- Datum: x outward from the chamber's middle, y back from the front panel's face, z down from the aluminium sheets under the chamber.
- The part insulates half of the underside of a heated vacuum chamber, against those sheets. One goes in from the left and one from the right, after the chamber's supports are welded on.
- Two supports of 2 mm sheet pass down through the insulation, centred on y = 41 and 256. They reach x = 75, and widen only below z = 45. The rear one bends slightly as the chamber grows by 0.5 mm.
- A 2 mm gusset stands on the middle line behind the front support.
- Washers 20 mm across, with nuts and studs down to z = 7, sit at x = 0, y = 26, 160 and 235.
- Side insulation begins at x = 121.5 and ends at z = 25; two bands, 12 mm wide and drawn at y = 100 and 312, pass under both halves and hold them up.
- The flange ends at y = 5, and the back insulation at y = 331.
- Up to 220 °C in a fault; 1000 a year.

The supports are already welded in place, so a one-piece floor could not be fitted. Each half therefore slides in sideways, and every cut-out is open towards the middle.

- Ceramic fibre board is sawn to 120.5 x 322 x 25 mm. It stops 1 mm short of the middle line, against the gusset, and is flush with the side insulation below.
- Two routed slots, 12 mm wide, run in to x = 81. They leave 5 mm on each face of a support, far more than the rear one moves.
- The washers need round notches of 20.5 mm. Their centres lie 1 mm outside the slab's edge, so two slabs are drilled together, side by side, with one turned over and a 2 mm strip between them.
- Notches and slots go right through. The slab then has no upper or lower face, and the same piece turned over fits the other side. Blind pockets would need a left and a right version.
- The front band cannot pass at y = 100: at the slab's lower face the gusset reaches back to y = 118, and the band would lie at y = 94 to 106. Without it the front of both halves sags. The bands' designer is therefore asked to move the front one back to y = 130, where it clears the gusset by 6 mm. There it bears on whole board, between the front slot and the middle notch. Each half's centre of mass, at y = 171, lies between the two bands, and the 115 mm that overhang in front are rigid board, 25 mm thick.

The part in build123d (millimetres):

```python
"""Floor insulation. One slides in from each side, round the supports and up to the gusset."""

from build123d import *

T = 1.5
ROOM, ROOM_DEPTH = 203, 305
WALL = 5
FLANGE_Y = -4
FLANGE_T = 9
BACK_Y = FLANGE_Y + ROOM_DEPTH + WALL
SHELL = ROOM + 2 * WALL
SUPPORT_T = 2
SUPPORT_NECK = 150
SUPPORT_YS = (40, 255)
EDGE_STUD_YS = (26, 160, 235)
SLAB = 25
AIR = 15
SLAB_Y = FLANGE_Y + FLANGE_T + 4
SLAB_END = BACK_Y + SLAB
SLAB_W = SHELL + 2 * AIR
SLOT_W = 12
SLOT_YS = [y + SUPPORT_T / 2 for y in SUPPORT_YS]
POCKET_D = 20.5
NUT_HOLES = {POCKET_D: [(0, y) for y in EDGE_STUD_YS]}
SUB = Mode.SUBTRACT


def pierce(d, places, depth=T):
    with Locations(*places):
        Cylinder(d / 2, 2 * depth, mode=SUB)


def board(left, right, start, end, holes):
    with Locations((left, start)):
        Box(right - left, end - start, SLAB, align=Align.MIN)
    for d, places in holes.items():
        pierce(d, places, SLAB)


with BuildPart() as slab:
    board(SUPPORT_T / 2, SLAB_W / 2, SLAB_Y, SLAB_END, NUT_HOLES)
    with BuildSketch():
        with Locations(*[(0, y) for y in SLOT_YS]):
            SlotCenterToCenter(SUPPORT_NECK, SLOT_W)
    extrude(amount=SLAB, mode=SUB)

result = slab.part
```
